A gripper lifts a 110 kg axle drive from below by adapters; this part is the left front arm, 60 a year. Coordinates are x from the drive's axis (left negative), y negative toward the front, and height above the floor. It stands on a cradle whose top is 770 high, from y -264 to -244, with M8 threads at (-150, -254) and (-171, -254). Under its tip it carries a gripper pad, 62 × 28 mm, seated at height 770 and centred at (-155, -326), with M6 screws 40 mm apart in x. On top of the tip sits a wedge with M4 screws 52 mm apart, centred at (-146, -342). The gearbox housing reaches x -126 behind y -268. If one front pad carries alone, it pushes up with 410 N.

The pad sits 72 mm in front of the cradle's screws, so the arm is a lever, and its joint to the cradle matters most. Lifted at the tip, it tips about the cradle's rear edge: 410 N × 82 mm / 10 mm = 3.4 kN on two M8 screws together. Tightened to class 8.8 they hold several times that.

I mill it from a block of 6061-T6, underside first, since cradle and pad share the plane at 770. For 60 a year this needs no tool of its own.

The arm is 22 mm thick, which is enough for blind M6 threads from below and M4 threads from above; they lie 16 mm apart in y, so they don't meet. Its inner edge stays at x -138, 12 mm clear of the housing; only the tip, in front of the gearbox, reaches in to -92.

Over the cradle it rises in two steps to 868, so the M8 screws are 100 mm long, with sunk heads. A 34 × 14 mm slot goes through the outer end, and two M6 threads lie in the upper step's front.

CAD program (build123d, mm):

```python
"""Adapter wing left."""

import functools
from build123d import *

WING_Z, WING_BOLTS, PAD_AT = (770, 792, 824, 868), [(150, -254), (171, -254)], (155, -326)
JAW_X = 146
JAW_Y = -342
JAW_BOLT = 26
BOW_Y = -296
BOW_T = 10
BOW_BOLTS = [(150, 836), (150, 857)]
PAD_BOLT = 20
THREADS = {3: (0.5, 3.4, 5.5, 5.7, 6.72, 2.5), 4: (0.7, 4.5, 7, 7.6, 8.96, 3), 5: (0.8, 5.5, 8.5, 9.5, 11.2, 4), 6: (1, 6.6, 10, 10.5, 13.44, 5),
           8: (1.25, 9, 13, 14, 17.92, 6), 10: (1.5, 11, 16, 17.5, 22.4, 8), 12: (1.75, 13.5, 18, 21, 26.88, 10)}
UP = (0, 0, 1)
DOWN = (0, 0, -1)
EAST = (1, 0, 0)
NORTH = (0, 1, 0)
CUT = Mode.SUBTRACT
BASED = (Align.CENTER, Align.CENTER, Align.MIN)


def facing(point, way):
    """A place at the point, with its z along the way."""
    return Location(Plane(Vector(point), x_dir=EAST if abs(way[2]) > 0.99 else Vector(UP).cross(Vector(way)), z_dir=way))


def figure(points):
    """A sketch through (u, v) or (u, v, corner radius)."""
    with BuildSketch() as sketch:
        turn = sum(a[0] * b[1] - a[1] * b[0] for a, b in zip(points, [*points[1:], points[0]]))
        Polygon(*[p[:2] for p in points[::1 if turn > 0 else -1]], align=None)
        for u, v, *radius in points:
            if radius and radius[0] > 0:
                fillet(sketch.vertices().sort_by_distance((u, v, 0))[0], radius[0])
    return sketch.sketch


def prism(sketch, axis, start, end, mode=Mode.ADD):
    """Extrudes a sketch along "x" (drawn in y, z), "y" (drawn in x, z) or "z"."""
    plane = {"x": Plane.YZ.offset(start), "y": Plane.XZ.offset(-start), "z": Plane.XY.offset(start)}[axis]
    sketch = figure(sketch) if isinstance(sketch, list) else sketch
    return extrude(plane * sketch, amount=end - start, dir={"x": EAST, "y": NORTH, "z": UP}[axis], mode=mode)


def oblong(u0, u1, v0, v1, r=0):
    return [(u0, v0, r), (u1, v0, r), (u1, v1, r), (u0, v1, r)]


def centred(w, h, r=0, u=0, v=0):
    return oblong(u - w / 2, u + w / 2, v - h / 2, v + h / 2, r)


def block(x0, x1, y0, y1, z0, z1, r=0, mode=Mode.ADD):
    prism(oblong(x0, x1, y0, y1, r), "z", z0, z1, mode)


def rods(points, d, length, way=UP, mode=Mode.ADD):
    with Locations(*[facing(p, way) for p in points]):
        Cylinder(d / 2, length, align=BASED, mode=mode)


def holes(points, d, depth, way=DOWN):
    rods(points, d, depth, way, CUT)


def clear(points, size, depth, way=DOWN):
    holes(points, THREADS[size][1], depth, way)


def counterbored(points, size, depth, sink, way=DOWN):
    clear(points, size, depth, way)
    holes(points, THREADS[size][2] + 1.5, sink, way)


def tapped(points, size, grip, way=DOWN):
    """Blind threads for a screw that goes in by grip."""
    pitch = THREADS[size][0]
    holes(points, size, grip + 2 * pitch, way)
    holes(points, round(size - pitch + 0.01, 1), grip + 5 * pitch, way)


@functools.cache
def make_adapter_wing_right():
    low, high, step, top = WING_Z
    with BuildPart() as wing:
        prism([(138, -232, 4), (138, -314, 8), (92, -322, 4), (92, -352, 4), (192, -352, 4), (238, -318, 12), (246, -280, 8), (290, -280, 4), (290, -240, 4), (230, -232, 12)], "z", low, high)
        block(138, 222, -312, -232, high, step, 4)
        block(138, 196, BOW_Y + BOW_T, -232, step, top, 4)
        prism(centred(34, 14, 6.5, 265, -260), "z", low, high, CUT)
        counterbored([(x, y, top) for x, y in WING_BOLTS], 8, top - low, 10)
        tapped([(x, BOW_Y + BOW_T, z) for x, z in BOW_BOLTS], 6, 10, NORTH)
        tapped([(PAD_AT[0] + x, PAD_AT[1], low) for x in (-PAD_BOLT, PAD_BOLT)], 6, 10, UP)
        tapped([(JAW_X + x, JAW_Y, high) for x in (-JAW_BOLT, JAW_BOLT)], 4, 8)
    return wing.part


piece = make_adapter_wing_right()

with BuildPart() as twin:
    mirror(piece, Plane.YZ)

result = twin.part
```
